Inside a battery holder, one cell's minus end must be joined to the plus end of the cell beside it. The contact must also press the first cell forward.

- Both fixing points are on the same end wall, 15.6 mm apart: an eyelet with a 2.5 mm shank and 4.0 mm head at the minus end, one with a 3.0 mm shank at the plus end. Each clamps a thickness of 0.6 mm; the heads stand 1.0 mm off the wall.
- A window through the divider, beside the wall, is 3.0 mm deep and 8 mm high.
- Between wall and cell there is 3.5 mm with the longest cell and 4.8 mm with the shortest.
- Contact force: 4 to 8 N.
- Current: 0.65 A at most.
- Dry indoor air, with cells changed often.
- 4,000 a year.

One length of wire can be both spring and conductor, which saves a soldered joint. I coil it from 0.6 mm spring steel, the thickness that the eyelets clamp, and nickel-plate it for contact.

An eye fits the 2.5 mm shank. From it a straight tail runs 15.2 mm along the wall, through the window, to a hook that wraps 240 degrees round the 3.0 mm shank.

The other way, the wire climbs over its own tail into a cone of 3.5 turns, 8.5 mm high when free. Its narrowest turn is 4.8 mm clear inside, so it passes the 4.0 mm eyelet head.

With a mean diameter of 6.3 mm, the rate is 79,000 x 0.6⁴ / (8 x 6.3³ x 3.5) = 1.5 N/mm. The shortest cell presses it by 3.7 mm and the longest by 5.0 mm, so the contact force is about 5 to 7 N.

The model, in build123d:

```python
"""Link spring. Its tail goes through the divider, and hooks under the next bay's plus eyelet."""

import math
from build123d import *

BAY_PITCH = 15.6
PLUS_EYELET = (3.0, 5.2)
SPRING_EYELET = (2.5, 4.0)
EYELET_PLAY = 0.1
SPRING_WIRE = 0.6
SPRING_RUN = 2.0
SPRING_CLIMB = 0.8
SPRING_PITCH = 2.4
HOOK_WRAP = 240
EYE_R, HOOK_R = ((eyelet[0] + SPRING_WIRE + EYELET_PLAY) / 2 for eyelet in (SPRING_EYELET, PLUS_EYELET))
SPRING_TURNS = [(EYE_R + SPRING_RUN - 0.15 * k, pitch) for k, pitch in enumerate((*[SPRING_PITCH] * 5, 1.4, 0.8))]
LINK_SLANT = math.degrees(math.asin((EYE_R + HOOK_R) / BAY_PITCH))
LINK_TAIL = BAY_PITCH * math.cos(math.radians(LINK_SLANT))


def polar(r, degrees):
    return (r * math.cos(math.radians(degrees)), r * math.sin(math.radians(degrees)))


def spring_tail(length, slant):
    """Where a spring's straight tail begins and where it meets the eye."""
    eye = Vector(*polar(EYE_R, 90 - slant), SPRING_WIRE / 2)
    return eye + Vector(polar(length, -slant)), eye


length = LINK_TAIL
slant = LINK_SLANT
wrap = HOOK_WRAP

end, z, way = EYE_R + SPRING_RUN, SPRING_WIRE / 2 + SPRING_CLIMB, 1
points = [Vector(SPRING_RUN, 0, z + SPRING_CLIMB * a / 90) + Vector(polar(EYE_R, a)) for a in range(-90, 0, 30)]
for r, pitch in SPRING_TURNS:
    centre = end - way * r
    points += [(centre + way * polar(r, a)[0], way * polar(r, a)[1], z + pitch * a / 360) for a in range(0, 180, 30)]
    end, z, way = centre - way * r, z + pitch / 2, -way
with BuildPart() as spring:
    with BuildLine() as path:
        tail = Line(*spring_tail(length, slant))
        if wrap:
            JernArc(tail @ 0, -(tail % 0), HOOK_R, wrap)
        eye = JernArc(tail @ 1, tail % 1, EYE_R, 180 + slant)
        run = Line(eye @ 1, points[0])
        cone = Spline(*points, (end, 0, z), tangents=(run % 1, (0, way, 0)), tangent_scalars=(1, 1))
    with BuildSketch(Plane(cone @ 1, z_dir=cone % 1)):
        Circle(SPRING_WIRE / 2)
    sweep(path=path.wire())

result = spring.part
```
